Over the instruments in a drone's nose there is an opening 156 mm wide, from y = −385 to −130 mm, and this cover closes it against rain and rotor wash; y runs aft from the frame's centre and z up from the ground. The nose's top is level at z = 435 from y = −290 aft, and falls forward to 389 at y = −412 and 367 at y = −440, where the nose is 160 mm wide. Screws of 2.9 mm enter it at x = ±88, y = −250 and −176, air slots at x = ±127 to ±135, y = −375 to −329 must stay open, the next cover begins at y = −129.7, and propellers 915 mm across sweep above z = 430 round (±551.5, −551.5). Fifty are needed a year.

At 50 a year a mould for a curved cover does not pay, so it is sintered in PA12 and painted. The shell is 2 mm thick in its flat end walls, and elsewhere from about 1.8 mm on the steep front to 2.8 mm at the shoulders.

Its lower edge is trimmed to the nose's own slope, so it sits down at the front and sides without a separate frame. In plan it stays 0.5 mm inside the nose's outline. Beside the air slots it is less than 118 mm wide to each side, which leaves them open.

The crown rises to z = 487, where it is well inboard of the propellers. Further forward, where their circles reach over the nose, it drops below them. A wall ends the rear at y = −127 and stands on the next cover, whose top is level at z = 435 like the nose's. The opening runs on to y = −130, so a wall that ended on the near side of that cover, at y = −133, would leave a slit 3 mm by 156 mm open to rain and rotor wash. The cover's top is level only out to x = ±96, so the shell narrows there to about 94 mm to each side. The canopy has to come off before that cover can be lifted.

Four solid columns, 11 mm across, take the screws. The heads sink into 6.6 mm wells and bear on 3 mm of nylon at the foot, so short screws reach the nose and the thin crown is not squeezed.

The part in CadQuery (millimetres):

```python
"""Canopy."""

import cadquery as cq

WALL = 2  # sintered covers
CLEAR = {3: 3.4, 4: 4.5, 5: 5.5, 6: 6.6}  # clearance holes by screw size
BOSS_D = 8
WELL_D = 6.6
FAR = 1000
COVER_Z, NOSE_END = 435, -130
NOSE_PLAN = [(80, -440), (160, -388), (160, -262), (126, NOSE_END), (126, -100)]
NOSE_SIDE = [(-450, 260), (-450, 359), (-412, 389), (-290, COVER_Z), (-90, COVER_Z), (-90, 260)]  # y, z
CANOPY_SCREWS = [(x, y) for x in (-88, 88) for y in (-250, -176)]
CANOPY = [(-446, 126, 352, 372), (-400, 123, 384, 412), (-350, 120, 402, 444), (-295, 116, 422, 471), (-240, 113, 428, 486), (-185, 111, 428, 487), (-126, 95, 428, 468)]  # y, half width, foot, crown; the last puts the rear wall on the next cover
CANOPY_ARCH = [(1, 0), (0.97, 0.22), (0.91, 0.55), (0.83, 0.8), (0.7, 0.95), (0.5, 0.99), (0.25, 1)]  # parts of the half width and the rise
COVER_LUG_T = 3


def both_sides(half):
    """A closed outline from its right half."""
    return [*half, *[(-x, y) for x, y in reversed(half)]]


def posts(d, centres, z=0):
    """Round bosses or holes from the level z upward."""
    return cq.Workplane("XY", origin=(0, 0, z)).pushPoints(centres).circle(d / 2).extrude(FAR)


def canopy_form(inset=0):
    sections = []
    for y, half, foot, crown in CANOPY:
        skin = [((half - inset) * u, foot - inset + (crown - foot - 0.2 * inset) * v) for u, v in both_sides(CANOPY_ARCH)]
        sections.append(cq.Workplane("XZ", origin=(0, y, 0)).spline(skin).close().val())
    plan = (
        cq.Workplane("XY")
        .polyline(both_sides(NOSE_PLAN))
        .close()
        .offset2D(-(inset + 0.5), "intersection")
        .extrude(FAR)
        .edges("|Z")
        .fillet(14 - inset)
    )
    rear = cq.Workplane("XY", origin=(0, CANOPY[-1][0] - 1 - inset, 0)).box(FAR, FAR, FAR, centered=(True, False, False))
    return cq.Workplane(obj=cq.Solid.makeLoft(sections)).intersect(plan).cut(rear)


room = canopy_form(WALL).cut(posts(BOSS_D + 3, CANOPY_SCREWS))
nose = cq.Workplane("YZ").polyline(NOSE_SIDE).close().extrude(FAR, both=True)

result = (
    canopy_form()
    .cut(room)
    .cut(nose)
    .cut(posts(CLEAR[3], CANOPY_SCREWS))
    .cut(posts(WELL_D, CANOPY_SCREWS, COVER_Z + COVER_LUG_T))
)
```
